Design the last gear of a servo together with its output shaft; 12,000 a year are needed. It is driven by a 14-tooth pinion of module 0.4, 20° and +0.3 shift, 10.8 mm away. Heights are from the gear's underside, and the pinion's teeth span -0.45 to 3.95 mm. A wheel 13.76 mm across turns with the pinion, over the gear, from 3.95 to 5.95 mm. A 5 x 9 x 3 mm bearing on a fixed post occupies -1 to 2 mm, and its outer ring turns with the gear. A 6 x 10 x 3 mm bearing starts at 6.35 mm. The shaft ends at 14.35 mm in a 25-tooth spline, 5.9 mm across and 3 mm long, with an M3 screw. A sensor coupler, 5.28 x 3.58 mm with round ends, is pressed in from below between 2.2 and 5 mm. A 2 x 5 mm stop pin at 5.95 mm radius, in line with the coupler's long axis, must reach 5.8 mm. At mid-travel it stands opposite the pinion, and the gear turns 105° each way from there to its stops. Stall torque is 0.49 N m, with 49 N sideways on the spline.

Spline, wheel and shaft are one piece of 42CrMo4, so no joint between them can slip. Metal injection moulding forms the spline and the coupler's slot. A hob could not cut the spline, as the neck below it is only 0.4 mm long. The 40 wheel teeth are hobbed and the bearing seats turned afterwards, because sintering shrinkage varies too much for a close mesh or fit.

- The wheel is 3.5 mm wide and carries 0.49 / 0.008 = 61 N. Its -0.3 shift matches the pinion.
- The lower bearing sits in a pocket 2 mm deep and 8.99 mm wide, a light press. A relief of 8 mm keeps the gear off the fixed inner ring.
- The journal is 5.99 mm, a push fit.
- The 5.3 mm neck round the thread sees 490 / 26 = 19 MPa in torsion.
- The stop pin is pressed 2.7 mm deep into a 1.99 mm hole, down to a shoulder. A 1.5 mm vent lets the air out. At either stop the pin is still 3 mm clear of the wheel over the gear.

Nickel plating keeps off rust.

The part in CadQuery (millimetres):

```python
"""Output gear."""

from math import acos, cos, pi, radians, sin, tan
import cadquery as cq

stage_4 = (0.4, 14, 40, 0.3)
pressure_angle, backlash = 20, 0.01  # off each gear's teeth: 0.02 a mesh
face_1, face_2, face_3, face_4 = 1, 1.5, 2, 3.5
proud = 0.1
end_play, wheel_gap = 0.2, 0.45
pinion_1_l = face_2 + 2 * wheel_gap
pinion_3_l = face_4 + 2 * wheel_gap
edge = 0.15
deck_bush_l = 1.7
motor_face = 20.7
gear_1_z = motor_face + deck_bush_l
wheel_1_z = gear_1_z + proud
gear_3_z = wheel_1_z + face_1 + pinion_1_l
output_z = gear_3_z + wheel_gap
wheel_3_z = gear_3_z + pinion_3_l
gears_top = wheel_3_z + face_3 + proud
cover_bush_z = gears_top + end_play
upper_bearing, lower_bearing = (6, 10, 3), (5, 9, 3)
upper_bearing_z, pocket_depth = cover_bush_z + proud, 2
lower_seat_d = lower_bearing[1] - 0.01
journal_d = upper_bearing[0] - 0.01
spline_d, spline_root, spline_teeth, spline_top, spline_l, spline_chamfer = 5.9, 5.4, 25, 40.7, 3, 0.45
neck_d, neck_l, horn_thread, horn_chamfer = 5.3, 0.4, 3, 0.2
horn_thread_l, horn_drill_d, horn_drill_l = 5.5, 2.5, 7
shoulder_d, shoulder_top, relief_d, relief_h = 6.8, upper_bearing_z - end_play, 8, 0.2
stop_r = 5.95
stop_l = 5
stop_stand = 2.3
stop_hole, stop_vent = 1.99, 1.5  # the m6 pin is pressed in down to a shoulder, and the housing of the upper bearing lies over it
key_l = 5.2
key_w = 3.5
key_depth = 2.8


def polar(r, angle):
    return r * cos(angle), r * sin(angle)


def tip_d(module, teeth, shift):
    return module * (teeth + 2 + 2 * shift)


def wheel_of(stage):
    return stage[0], stage[2], -stage[3]


def involute_gear(module, teeth, shift):
    """The outline of a spur gear, with a tooth on +x."""
    angle, pitch_r = radians(pressure_angle), module * teeth / 2
    base_r, tip_r, root_r = pitch_r * cos(angle), tip_d(module, teeth, shift) / 2, pitch_r - module * (1.25 - shift)
    thick = module * (pi / 2 + 2 * shift * tan(angle)) - backlash

    def half(r):
        roll = acos(min(base_r / r, 1))
        return thick / (2 * pitch_r) + tan(angle) - angle - tan(roll) + roll

    start_r, step = max(base_r, root_r + 0.25 * module), 2 * pi / teeth
    flank = [start_r + (tip_r - start_r) * f for f in (0, 0.12, 0.35, 0.65, 1)]
    outline = cq.Workplane("XY").moveTo(*polar(start_r, -half(start_r)))
    for k in range(teeth):
        mid = k * step
        rising = [polar(r, mid - half(r)) for r in flank]
        falling = [polar(r, mid + half(r)) for r in reversed(flank)]
        outline = (
            outline.spline(rising[1:], includeCurrent=True)
            .threePointArc(polar(tip_r, mid), falling[0])
            .spline(falling[1:], includeCurrent=True)
            .threePointArc(polar(root_r, mid + step / 2), polar(start_r, mid + step - half(start_r)))
        )
    return outline.close()


def turned(points):
    """A body of revolution about z from its (radius, height) outline."""
    return cq.Workplane("XZ").polyline(points).close().revolve(360, (0, 0, 0), (0, 1, 0))


def spline_outline():
    """25 vee teeth, each with a narrow land and a narrow root."""
    corners = ((spline_root, -0.42), (spline_d, -0.1), (spline_d, 0.1), (spline_root, 0.42))
    return [polar(d / 2, (k + f) * 2 * pi / spline_teeth) for k in range(spline_teeth) for d, f in corners]


def spline(foot, top):
    r = spline_d / 2
    shaft = cq.Workplane("XY").workplane(offset=foot).polyline(spline_outline()).close().extrude(top - foot)
    return shaft.intersect(
        turned([(0, foot), (r + edge, foot), (r + edge, top - spline_chamfer - edge), (r - spline_chamfer, top), (0, top)])
    )


top, journal_r = spline_top - output_z, journal_d / 2
spline_z, shoulder_z = top - spline_l, shoulder_top - output_z
gear = spline(spline_z, top)

# Shoulder, journal and neck
neck_z, neck_r = spline_z - neck_l, neck_d / 2
gear = gear.union(
    turned([(0, face_4), (shoulder_d / 2, face_4), (shoulder_d / 2, shoulder_z), (journal_r, shoulder_z), (journal_r, neck_z - edge), (journal_r - edge, neck_z),
            (neck_r, neck_z), (neck_r, spline_z), (0, spline_z)])
)

# Wheel, bearing pocket, slot for the coupler and hole for the stop pin
gear = gear.union(involute_gear(*wheel_of(stage_4)).extrude(face_4))
pocket_r = lower_seat_d / 2
gear = gear.cut(
    turned([(0, 0), (pocket_r + edge, 0), (pocket_r, edge), (pocket_r, pocket_depth), (relief_d / 2, pocket_depth), (relief_d / 2, pocket_depth + relief_h),
            (0, pocket_depth + relief_h)])
)
gear = gear.cut(cq.Workplane("XY").workplane(offset=pocket_depth + relief_h).slot2D(key_l, key_w).extrude(key_depth))
gear = (
    gear.copyWorkplane(cq.Workplane("XY", origin=(0, 0, face_4)))
    .pushPoints([(stop_r, 0)])
    .cboreHole(stop_vent, stop_hole, stop_l - stop_stand, face_4)
)

# Thread for the horn screw
r, drill_r = horn_thread / 2, horn_drill_d / 2
gear = gear.cut(
    turned([(0, top - horn_drill_l - 0.75), (drill_r, top - horn_drill_l), (drill_r, top - horn_thread_l), (r, top - horn_thread_l), (r, top - horn_chamfer), (r + horn_chamfer, top), (0, top)])
)

result = gear
```
